In a robot's forearm a belt drives the input shaft of the wrist's reducer. The part wanted takes the belt's pull at the end of that shaft.

Datum: the outer face of the shaft's end bearing; outward is positive.
- Shaft 10 mm thick, ending at +10.7 mm, with a 3 mm key, 8 mm long. An M4 end screw with a 12 mm washer clamps the part against the bearing's inner ring, which is 12.9 mm across.
- The bearing sits in a fixed nose, 23 mm across, that reaches +1.5 mm and has a 17 mm hole. Behind the nose a wider face lies at -3 mm.
- Belt: HTD, 5 mm pitch, 9 mm wide, its middle at +3 mm. The motor's pulley has 22 teeth, the same speed, and guides the belt on the inner side.
- A cover lies at +16.8 mm.
- Peak torque 2 N m, 3700 rpm.
- 300 a year.

The belt's middle lies only 3 mm outside the bearing, which keeps the shaft's overhang short but puts the teeth over the fixed nose. So the pulley is a cup. A recess of 24.5 mm clears the nose by 0.75 mm all round and 1 mm at its end, and 2.5 mm of metal is left under the tooth grooves.

In the middle a 12 mm boss reaches the bearing. It touches only the inner ring and passes through the nose's hole. From washer to bearing the pulley measures 11 mm, 0.3 more than the shaft, so the end screw clamps the pulley and not the shaft. The keyway is deeper than the boss's thin wall and simply runs out through it.

Twenty-two teeth match the motor's pulley, and the single flange lies on the outer side. At peak the key carries 2 N m / 5 mm = 400 N, about 65 MPa on its flank, which 6061 bears. It is turned from bar, then milled and broached.

The edges of the teeth's tips are rounded to 0.4 mm, as sharp ones would dig into the rounded roots of the belt's teeth and wear them. The end mill that cuts the grooves does this too. The motor's pulley runs in the same belt, so its designer is asked for the same 0.4 mm.

The part in CadQuery (millimetres):

```python
"""Bend pulley. Its outer end, at +11 mm in the brief, lies on z = 0; z points inward, and the bearing's face lies at z = 11."""

import math
import cadquery as cq

BELT_PITCH = 5
BELT_LAND = 0.57
GROOVE_R, GROOVE_DEEP = 1.6, 2.2
TOOTH_TIP_R = 0.4  # spares the rounded roots of the belt's teeth
PULLEY_FACE = 10.5
PULLEY_LIP = 1.5
PULLEY_RIM = 3
PULLEY_HUB_D = 27
BEND_SEAT = 48
BEND_BELT_Y = -68
BEND_TEETH = 22
SHAFT_BEARING = (10, 19, 5)
BEND_CAP_NOSE_D = 23
BEND_CAP_SEAT = 11
BEND_CAP_LIP = 1.5
BEND_PULLEY_HUB, BEND_PULLEY_GAP = 1.25, 0.75  # the cap's nose lies inside the pulley
BEND_PULLEY_BOSS_D = 12  # it bears on the bearing's inner ring, and the keyway runs out through it
WAVE_FLANGE = 6
KEYWAY = {3: (1.8, 1.4), 5: (3, 2.3), 6: (3.5, 2.8)}  # DIN 6885: depth in the shaft, in the hub


def pitch_r(teeth):
    return teeth * BELT_PITCH / 2 / math.pi


def groove_centre(teeth):
    return pitch_r(teeth) - BELT_LAND - GROOVE_DEEP + GROOVE_R


BEND_PULLEY_Y = BEND_BELT_Y - PULLEY_FACE / 2 - PULLEY_LIP - BEND_PULLEY_HUB
SHAFT_UNIT = -BEND_SEAT - BEND_PULLEY_Y  # the reducer's seat
SHAFT_SEAT = SHAFT_UNIT - WAVE_FLANGE - BEND_CAP_SEAT  # where the pulley's boss ends and the shaft's end bearing begins; the rim runs on past it
SHAFT_KEY = 3
BEND_CUP = (BEND_PULLEY_BOSS_D / 2, BEND_CAP_NOSE_D / 2 + BEND_PULLEY_GAP, SHAFT_SEAT - BEND_CAP_LIP - 1)  # the pulley's groove for the cap's nose: radii and floor

boss, rim, floor = BEND_CUP
hole = SHAFT_BEARING[0] / 2
r = pitch_r(BEND_TEETH) - BELT_LAND
face_start = BEND_PULLEY_HUB + PULLEY_LIP
end = face_start + PULLEY_FACE

# A hub, one flange and the toothed face, with the bore and the cup for the cap's nose
pulley = (
    cq.Workplane("XZ")
    .polyline([
        (r, end),
        (r, face_start),
        (r + PULLEY_RIM, face_start),
        (r + PULLEY_RIM, BEND_PULLEY_HUB),
        (PULLEY_HUB_D / 2, BEND_PULLEY_HUB),
        (PULLEY_HUB_D / 2, 0),
        (hole + 0.3, 0),
        (hole, 0.3),
        (hole, SHAFT_SEAT),
        (boss, SHAFT_SEAT),
        (boss, floor),
        (rim, floor),
        (rim, end),
    ])
    .close()
    .revolve(360, (0, 0, 0), (0, 1, 0))
)

grooves = (
    cq.Workplane("XY", origin=(0, 0, face_start))
    .polarArray(groove_centre(BEND_TEETH) + PULLEY_RIM, 90, 360, BEND_TEETH)
    .slot2D(2 * PULLEY_RIM + 2 * GROOVE_R, 2 * GROOVE_R)
    .extrude(PULLEY_FACE)
)
pulley = pulley.cut(grooves)

# A hub's keyway on +x
keyway = cq.Workplane("XY").box(
    hole + KEYWAY[SHAFT_KEY][1], SHAFT_KEY, SHAFT_SEAT, centered=(False, True, False)
)
pulley = pulley.cut(keyway)

# where the grooves meet the outside
result = (
    pulley.edges("|Z")
    .filter(lambda e: abs(math.hypot(e.Center().x, e.Center().y) - r) < 0.01)
    .fillet(TOOTH_TIP_R)
)
```
